- Job: the earthed, touchable skin of a 35 kV plug-in surge arrester with a horizontal head and a hanging leg. It carries charging current only.
- Datum: where the two axes cross. X points to the connector, Z up.
- Live parts inside: a barrel 54 mm across, x = -38 to 36; a skirt round the leg's axis, widening to 74 mm at its end, z = -195; below it a core 55 mm across, down to z = -490. Keep at least 15 mm of bonded rubber insulation over them.
- Ends: a 76 mm collar at x = 96, an 80 mm collar at x = -130.
- Foot: a metal cap, 95 mm bore and 98 mm outside, floor at z = -490, rim at z = -476.5. The joint must seal and conduct.
- An earth wire needs a 3 mm hole.
- Width available: 125 mm. Wet, sometimes flooded.
- 3,000 a year.

The skin must conduct, flex and bond to rubber, so it is carbon-loaded EPDM moulded over steel cores. A 2.5 mm wall strips off them.

The live parts set the outside. Over the skirt, 74 + 2 × 15 + 2 × 2.5 gives a 109 mm leg. Between z = -230 and -264 it narrows to 93 mm, which still leaves 16.5 mm over the core. The 94 mm head leaves 17.5 mm over the barrel.

At the foot a band 96 mm across goes into the cap's 95 mm bore; the squeeze seals and earths the joint. Above it a 98 mm lip covers the cap's rim and sheds water.

The earthing tab, 6 mm thick with its 3 mm hole, sits in the rear corner between head and leg. It lies in the plane of both axes, as does the centre of the mushroom button on top, so the mould can part there.

The model, in CadQuery:

```python
"""Outer screen."""

import cadquery as cq

COLLAR_D = 76
WALL = 2.5
HEAD_D, CUFF_D = 94, 80
REAR_X, FRONT_X = -130, 96
REAR_SHOULDER, FRONT_SHOULDER, SHOULDER_R = (-95, -85), (69, 79), 12
LEG_D, SHIN_D, LEG_L = 109, 93, 490
NECK_D, NECK_L, CROTCH_R = 93, 60, 12  # the leg narrows into the head
TAPER_Z, TAPER_R = (-264, -230), 20
BUTTON_D, BUTTON_T, BUTTON_NECK_D, BUTTON_H = 25, 5, 14, 10
TAB_W, TAB_H, TAB_R, TAB_HOLE, TAB_HOLE_AT = 18, 19, 10, 3, 10
TAB_T = 6
EAVE_H, EAVE_R = 1.5, 1  # a lip over the cap's rim sheds water
CAP_BORE, CAP_T, CAP_H, CAP_R = 95, 1.5, 15, 3
CAP_GRIP = 1


def tee(inset):
    """The solid tee, smaller by inset everywhere but at its three ends."""
    rear, front = REAR_X - inset, FRONT_X + inset
    neck, leg, shin = (d / 2 - inset for d in (NECK_D, LEG_D, SHIN_D))

    # head
    points = [(rear, -inset), (front, -inset), (front, COLLAR_D / 2), (FRONT_SHOULDER[1], COLLAR_D / 2),
              (FRONT_SHOULDER[0], HEAD_D / 2), (REAR_SHOULDER[1], HEAD_D / 2),
              (REAR_SHOULDER[0], CUFF_D / 2), (rear, CUFF_D / 2)]
    outline = cq.Wire.makePolygon([cq.Vector(x, 0, z) for x, z in points], close=True)
    shoulders = [v for v in outline.Vertices() if REAR_SHOULDER[0] - 1 < v.X < FRONT_SHOULDER[1] + 1]
    outline = outline.fillet2D(SHOULDER_R, shoulders)
    if inset:
        outline = outline.offset2D(-inset)[0]
    head = cq.Workplane("XZ").add(outline).toPending().revolve(360, (0, 0, 0), (1, 0, 0))

    # leg
    limb = (
        cq.Workplane("XZ")
        .moveTo(0, 0)
        .lineTo(0, -LEG_L)
        .lineTo(shin, -LEG_L)
        .lineTo(shin, TAPER_Z[0])
        .lineTo(leg, TAPER_Z[1])
        .lineTo(leg, -NECK_L)
        .tangentArcPoint((neck, 0), relative=False)
        .close()
        .revolve(360, (0, 0, 0), (0, 1, 0))
        .edges(cq.selectors.BoxSelector((-1, -1, TAPER_Z[0] - 1), (1, 1, TAPER_Z[1] + 1)))
        .fillet(TAPER_R)
    )
    return head.union(limb).edges("%BSPLINE").fillet(CROTCH_R + inset)


# button
button_top = HEAD_D / 2 + BUTTON_H
button = (
    cq.Workplane("XZ")
    .moveTo(0, button_top - BUTTON_T / 2 - BUTTON_H)
    .lineTo(BUTTON_NECK_D / 2, button_top - BUTTON_T / 2 - BUTTON_H)
    .lineTo(BUTTON_NECK_D / 2, button_top - BUTTON_T)
    .lineTo((BUTTON_D - BUTTON_T) / 2, button_top - BUTTON_T)
    .threePointArc((BUTTON_D / 2, button_top - BUTTON_T / 2), ((BUTTON_D - BUTTON_T) / 2, button_top))
    .lineTo(0, button_top)
    .close()
    .revolve(360, (0, 0, 0), (0, 1, 0))
)

# earthing tab
tab_outline = (
    cq.Sketch()
    .rect(2 * TAB_W, 2 * TAB_H)
    .vertices()
    .fillet(TAB_R)
    .reset()
    .push([(-TAB_HOLE_AT, -TAB_HOLE_AT)])
    .circle(TAB_HOLE / 2, mode="s")
    .reset()
)
tab = (
    cq.Workplane("XZ")
    .center(-LEG_D / 2, -HEAD_D / 2)
    .placeSketch(tab_outline)
    .extrude(TAB_T / 2, both=True)
)

# band in the cap, and the lip over its rim
band = (
    cq.Workplane("XY", origin=(0, 0, -LEG_L))
    .circle((CAP_BORE + CAP_GRIP) / 2)
    .extrude(CAP_H - CAP_T)
    .faces(">Z")
    .workplane()
    .circle(CAP_BORE / 2 + CAP_T)
    .extrude(EAVE_H)
    .edges(">Z")
    .fillet(EAVE_R)
)

result = (
    tee(0)
    .union(button)
    .union(tab)
    .union(band)
    .edges("<Z")
    .fillet(CAP_R)
    .cut(tee(WALL))
)
```
